In the nozzle of a water cannon a conical baffle hangs in the middle of the stream and spreads it. We need the piece that carries the baffle from a three-armed support upstream. 120 a year.

Measured along the flow from the support's front face:
- The support is 10 mm thick, with a 22 mm round centre and a 9 mm hole for an M8 x 25 screw from behind.
- The baffle's seat is at 79.4 mm, at the bottom of a recess 16.1 mm across and 3 mm deep. An M8 x 30 screw comes through 15 mm of baffle from the front.

The water pushes the baffle forward with 1,700 N. The nozzle's ring gap is 6.65 mm, between parallel 45° cones, and depends on where the baffle sits. The bore around is 66 mm for the first 39.4 mm, then narrows to 56 mm at 74.4 mm, and should stay as open as possible. The water may be dirty or salty.

1,700 N pulls on a part that stands in the stream, so it should be strong enough and no thicker than it has to be. A plain round bar of 304, 16 mm in diameter, blocks 6 % of the 66 mm bore, and 8 % where that has narrowed to 56 mm. It fits the baffle's recess, which centres the two on each other.

At the support the M8 screw has 0.5 mm of play all round in its 9 mm hole. A bar that far off would leave a ring gap of 6.3 mm on one side and 7.0 mm on the other. So the bar is set in the middle of the 22 mm round, with 3 mm of rim showing all round, before that screw is tightened.

Each end is tapped M8, 19 mm deep, for the 15 mm of screw that arrive there. Around the thread 151 mm² of steel remain, stressed to 11 MPa. The screws set the strength, at 46 MPa.

The length, 79.4 mm, is the size to watch. On 45° cones, 1 mm more would widen the 6.65 mm gap by 0.7 mm, a tenth of the flow. Both ends are therefore faced on the lathe.

Stainless needs no coating that dirty water could wear off. Salt water left standing in the joints and threads would pit 304, though, so the nozzle is rinsed with fresh water after such use. Edges have 0.5 mm chamfers.

CAD program (build123d, mm):

```python
"""Baffle stem."""

from build123d import *

RUBBER_GAP = 1.6
BARREL_L = 51
THROAT = 139
SPIDER_T = 10
COARSE = {3: 0.5, 4: 0.7, 5: 0.8, 6: 1, 8: 1.25, 10: 1.5, 12: 1.75, 16: 2, 20: 2.5}
UNDER = (Align.CENTER, Align.CENTER, Align.MAX)


def half(*corners):
    """The half section of a turned piece, on XZ, from corners (diameter, z) or (diameter, z, chamfer)."""
    points, broken = [Vector(c[0] / 2, 0, c[1]) for c in corners], []
    for k, (p, corner) in enumerate(zip(points, corners)):
        sides = (points[k - 1], points[(k + 1) % len(points)])
        broken += [p + (q - p).normalized() * corner[2] for q in sides] if corner[2:] else [p]
    return Face(Wire.make_polygon(broken))


def holes(places, d, depth=None):
    """Holes along -z of each place: right through, or to a depth."""
    with Locations(*places):
        if depth:
            Cylinder(d / 2, depth, align=UNDER, mode=Mode.SUBTRACT)
        else:
            Hole(d / 2)


def tapped(places, d, depth):
    """Blind coarse threads, drilled three pitches deeper."""
    holes(places, d, depth)
    holes(places, round(d - COARSE[d], 1), depth + 3 * COARSE[d])


SPIDER_Z = BARREL_L + RUBBER_GAP
STEM_Z = SPIDER_Z + SPIDER_T
STEM_L = THROAT - STEM_Z

with BuildPart() as stem:
    revolve(half((0, 0), (16, 0, 0.5), (16, STEM_L + 3, 0.5), (0, STEM_L + 3)), Axis.Z)
    tapped([Pos(0, 0, STEM_L + 3), Rot(180, 0, 0)], 8, 19)

result = stem.part
```
